Behind a swivel's last ball bearing, one piece has to clamp the inner rings to a spindle and carry the magnet of an angle sensor. The datum is the bearing's rear face. The spindle ends 1 mm inside it, tapped M3 x 0.5 and 7 mm deep. The inner ring is 8.2 mm across; beyond it the shield lies 0.3 mm back, out to 11 mm. The magnet is a disc, 6 mm across and 2.5 mm thick, magnetised across its diameter; its free face must stand 3.5 mm behind the datum, 0.8 mm from the sensor. An actuator pulls on the screw with up to 44 N. It must come undone for repairs. Twelve are made a year.

Steel round the magnet would draw its field away from the sensor, so the screw is brass. Bar of hexagon section, 8 mm across flats, gives the spanner's grip without milling. The corners reach past the inner ring, but they turn over the set-back shield and touch nothing.

The head is 2.5 mm high. A seat 6.1 mm wide and 1.5 mm deep takes the glued magnet and leaves 1 mm of it proud, which puts its face at 3.5 mm. About 0.95 mm of wall is left at the flats, and a 1 mm floor, so I tighten it to only 0.15 N·m and rely on thread locker.

The stud is 6 mm long. Under the head, a relief 2.3 mm across and 1.1 mm long lets the head seat squarely. Tightening puts about 0.15 / (0.2 × 0.003) = 250 N on it, or 60 MPa, well above what the actuator's 44 N makes.

The model, in OpenSCAD:

```openscad
// Magnet screw. Clamps the bearings from behind and carries the magnet; undone, it frees the spindle and the actuator on it. Set with thread locker at 0.15 N m.

$fn = 96;

LEAD_IN = 0.4;
HEX_W = 8;
HEX_L = 2.5;
STUD_D = 3;
STUD_L = 6;
RELIEF_D = 2.3;
RELIEF_L = 1.1;
MAGNET_SEAT_D = 6.1;
MAGNET_SINK = 1.5;
eps = 0.01;

module head() {
    difference() {
        translate([0, 0, -HEX_L])
            cylinder(r = HEX_W / 2 / cos(30), h = HEX_L, $fn = 6);
        translate([0, 0, -HEX_L - eps])
            cylinder(d = MAGNET_SEAT_D, h = MAGNET_SINK + eps);
    }
}

module stud() {
    rotate_extrude()
        polygon([
            [0, -eps],
            [RELIEF_D / 2, -eps],
            [RELIEF_D / 2, RELIEF_L],
            [STUD_D / 2, RELIEF_L],
            [STUD_D / 2, STUD_L - LEAD_IN],
            [STUD_D / 2 - LEAD_IN, STUD_L],
            [0, STUD_L]
        ]);
}

union() {
    head();
    stud();
}
```
